This shaft carries a cart wheel on two bearings and drives it. The wheel's middle is z = 0, outward positive; sizes in mm.

- Hub: web face at z 3, 22 thick, with a 50 bore and six 11 mm holes on a 38 radius.
- Shaft seal: 60 lip, z −22 to −14.
- Tapered bearings: 50 bore, at z −44 to −24 and −88 to −68, back to back. Their corners clear a 1 mm fillet.
- Bearing nut: M50 × 1.5, z −99 to −88.
- Gearbox shaft: 32 across, entering from inboard as far as z −55, with a 10 × 8 × 40 key centred at z −78. Its collar ends at z −112.

Wheel load is 8.9 kN in braking and wanders 50 mm to either side of the middle. With it come 190 N m of torque and 1.19 kN of side force at 160 mm radius. Torque alone peaks at 280 N m. Speed is 60 rpm. Annual quantity: 200.

The shaft turns under a heavy overhung load, so it bends at every revolution. I choose 42CrMo4, turned, with bearing seat and seal land ground.

The worst place is the shoulder beside the outer bearing. There the moment is 8.9 × (24 + 50) + 190 = 849 N m. The section is 50 mm outside and 40 inside, so it sees 117 MPa. A ground 1 mm fillet, the most the bearing allows, eases that corner and the one at the flange.

A 60 mm land serves as seal track and bearing shoulder. The flange, 100 mm across and 15 thick, has six M10 threads, and a 12 mm long pilot centres the hub.

From inboard the bore is 32.06 mm for the gearbox shaft. At z −50 it opens to 40 mm, wider than the keyway is deep, so the broach runs out freely. At peak torque the key's flank sees 17.5 kN on about 3 × 30 mm, some 200 MPa, which this steel bears.

The part in build123d (millimetres):

```python
"""Wheel shaft."""

from functools import cache
from math import cos, radians, sin
from build123d import *

WHEEL_W = 160
FACE = WHEEL_W / 2
HUB_DEPTH = 55
WEB_T = 22
FLANGE_BOLT_R = 38
FLANGE_BOLTS = 6
HUB_FLOOR = FACE - HUB_DEPTH
FLANGE_Z, FLANGE_T, FLANGE_D = HUB_FLOOR - WEB_T, 15, 100
PILOT_D = 50
PILOT_L = 12
PILOT_PLAY = 0.04
BEARING_BORE = 50
BEARING_W = 20
CONE_SEAT_D = BEARING_BORE + 0.02
OUTER_BEARING_Z, INNER_BEARING_Z = -44, -88
SEAL_BORE = 60
SHAFT_END, SHAFT_RELIEF_D, KEYWAY_L = -106, 40, 56
SHOULDER_R = 1  # at both shoulders of the shaft; the most that a 32010 cone's corner clears
DRIVE_D = 32
KEY_W = 10
KEYWAY_DEPTH = 3.3
DRIVE_BORE = DRIVE_D + 0.06
LEAD_IN = 0.8


def half_section(*points):
    """The half section, as (r, z), of a round piece."""
    with BuildSketch(Plane.XZ) as section:
        Polygon(*points, align=None)
    return section.sketch


def circle_of(radius, count, start=0):
    return [(radius * cos(radians(start + 360 * k / count)), radius * sin(radians(start + 360 * k / count))) for k in range(count)]


SHAFT_BOLTS = circle_of(FLANGE_BOLT_R, FLANGE_BOLTS)
THREAD_RELIEF = (47.6, INNER_BEARING_Z - 2, INNER_BEARING_Z + 1)  # diameter, from, to


@cache
def make_wheel_shaft():
    crest, seat, pilot, c = BEARING_BORE / 2, CONE_SEAT_D / 2, (PILOT_D - PILOT_PLAY) / 2, LEAD_IN
    shoulder, back, nose = OUTER_BEARING_Z + BEARING_W, FLANGE_Z - FLANGE_T, FLANGE_Z + PILOT_L
    neck, neck_from, neck_to = THREAD_RELIEF
    with BuildPart() as shaft:
        revolve(half_section((DRIVE_BORE / 2 + c, SHAFT_END), (crest - 1.2, SHAFT_END), (crest, SHAFT_END + 1.2), (crest, neck_from), (neck / 2, neck_from), (neck / 2, neck_to), (seat, neck_to),
                             (seat, shoulder), (SEAL_BORE / 2 - c, shoulder), (SEAL_BORE / 2, shoulder + 2 * c), (SEAL_BORE / 2, back), (FLANGE_D / 2, back), (FLANGE_D / 2, FLANGE_Z),
                             (pilot, FLANGE_Z), (pilot, nose - c), (pilot - c, nose), (SHAFT_RELIEF_D / 2, nose), (SHAFT_RELIEF_D / 2, SHAFT_END + KEYWAY_L),
                             (DRIVE_BORE / 2, SHAFT_END + KEYWAY_L), (DRIVE_BORE / 2, SHAFT_END + c)), Axis.Z)
        fillet([shaft.edges().filter_by(GeomType.CIRCLE).filter_by_position(Axis.Z, z, z).sort_by(SortBy.RADIUS)[0] for z in (shoulder, back)], SHOULDER_R)
        with Locations((0, 0, SHAFT_END)):
            Box(DRIVE_D / 2 + KEYWAY_DEPTH, KEY_W, KEYWAY_L, align=(Align.MIN, Align.CENTER, Align.MIN), mode=Mode.SUBTRACT)
        with Locations(*SHAFT_BOLTS):
            Hole(10 / 2)
    return shaft.part


result = make_wheel_shaft()
```
